A 400 W servo motor in a robot's base drives the first joint by a toothed belt, and this part holds the motor and lets the belt be tightened. Positions are from the nominal motor axis, plus toward the driven pulley. The motor has a 60 mm square flange, a Ø50 pilot 3.5 mm high, and four M4 screws on Ø70 that come from its own side. The base offers two ledges, one each side, with M4 threads at −21 and 1 mm along, ±43 mm across; the machined opening over them runs from −34 to 13 mm along and ±50 mm across, and between the ledges 74 mm is free. Past 13 mm the base stays hollow at the plate's level, at least ±37 mm across as far as 32 mm along. The belt pulls with about 120 N at peak torque, 12.5 mm above the ledges. The belt needs 1 mm of adjustment each way; 1,500 arms a year take one each.

Belt adjustment decides the layout: the motor is fixed to the plate, and the plate slides on the ledges. Four slots for M4 screws allow 1 mm each way.

The plate is 62 mm long and 66 mm wide round the motor, which hangs between the ledges. Two wings reach out to 98 mm overall and rest on them, with room to slide inside the opening.

The motor's screws arrive from below, so the plate itself is tapped. At 4 mm thick it gives them more than five turns of thread, and the 3.5 mm pilot stays below its top face. Four M4 screws hold 120 N by friction with ease.

S235 is laser cut, tapped, deburred and zinc plated; there is nothing to bend.

The part in CadQuery (millimetres):

```python
"""J1 motor plate."""

import cadquery as cq

CLEAR = {2.5: 2.9, 3: 3.4, 4: 4.5, 5: 5.5, 6: 6.6, 8: 9}


def grid(us, vs):
    return [(u, v) for u in us for v in vs]


def both(v):
    return -v, v


def mirrored(half):
    """A closed outline from its half on the +v side."""
    return [*half, *[(u, -v) for u, v in reversed(half) if v]]


MOTOR_400 = {"pilot": 50, "pcd": 70, "screw": 4, "screws": 4, "plate": 4}
J1_PLATE_SCREWS = grid((-21, 1), both(43))


def motor_plate(motor):
    """Slotted along x, so that the motor slides to tension its belt."""
    shape = mirrored([(-31, 33), (-28, 49), (8, 49), (12, 33), (31, 31)])
    slots, d = J1_PLATE_SCREWS, 4
    return (
        cq.Workplane("XY")
        .polyline(shape).close()
        .extrude(motor["plate"])
        .edges("|Z").fillet(3)
        .faces(">Z").workplane(origin=(0, 0, 0))
        .hole(motor["pilot"] + 0.3)
        .pushPoints(slots)
        .slot2D(2 + CLEAR[d], CLEAR[d])
        .cutThruAll()
        .polarArray(motor["pcd"] / 2, 45, 360, motor["screws"])
        .hole(motor["screw"])
    )


result = motor_plate(MOTOR_400)
```
